- Job: the closed magnetic core of a 600/1 A window-type current transformer, class 1, 50 Hz. One bar passes through it; 600 secondary turns are wound round it.
- Duty: the winding needs 10.2 V at rated current. At five times rated current the core must saturate, to protect the meter.
- Inside it: an insulating tunnel, 105.9 × 62.4 mm outside, with nearly square corners.
- Around it: a case 125.6 mm wide inside, with ribs 118.8 mm apart in height and 43 mm of depth. All are centred on the tunnel.
- Insulation and wire add 1.9 mm on the inner and outer faces and 3 mm on each end face. Leave about 0.5 mm of play to the tunnel and the case.
- Wound by a shuttle that passes through the eye.
- 20,000 a year.

Class 1 leaves no room for an air gap, so I wind the core as a closed ring from grain-oriented steel strip, weld the end down and anneal it.

Between tunnel and case wall there is 9.85 mm a side. Less 3.8 mm of insulation and wire and 0.5 mm of play on each face, about 5 mm is left for steel. The area has to come from depth: strip 36 mm wide, which makes 42 mm with its coverings in the 43 mm allowed. At 95 % fill that is 171 mm², and B = 10.2 / (4.44 × 50 × 600 × 171·10⁻⁶) = 0.45 T. Five times that is 2.2 T, beyond what the steel carries, so it saturates as asked.

The strip bends round a 20 mm inside radius. To keep the side play whole, the corners begin above the tunnel's, 31.2 mm from the middle. The eye is therefore 104 mm high and 110.8 mm wide, which also lets the shuttle through.

The part in build123d (millimetres):

```python
"""Core."""

from build123d import *

EYE_W, EYE_H, EYE_R = 110.8, 104, 20
CORE_T = 5
CORE_W = 36


def core_outline(build=0):
    with BuildSketch() as outline:
        RectangleRounded(EYE_W + 2 * (CORE_T + build), EYE_H + 2 * (CORE_T + build), EYE_R + CORE_T + build)
        RectangleRounded(EYE_W - 2 * build, EYE_H - 2 * build, EYE_R - build, mode=Mode.SUBTRACT)
    return outline.sketch


with BuildPart() as core:
    extrude(core_outline(), CORE_W / 2, both=True)

result = core.part
```
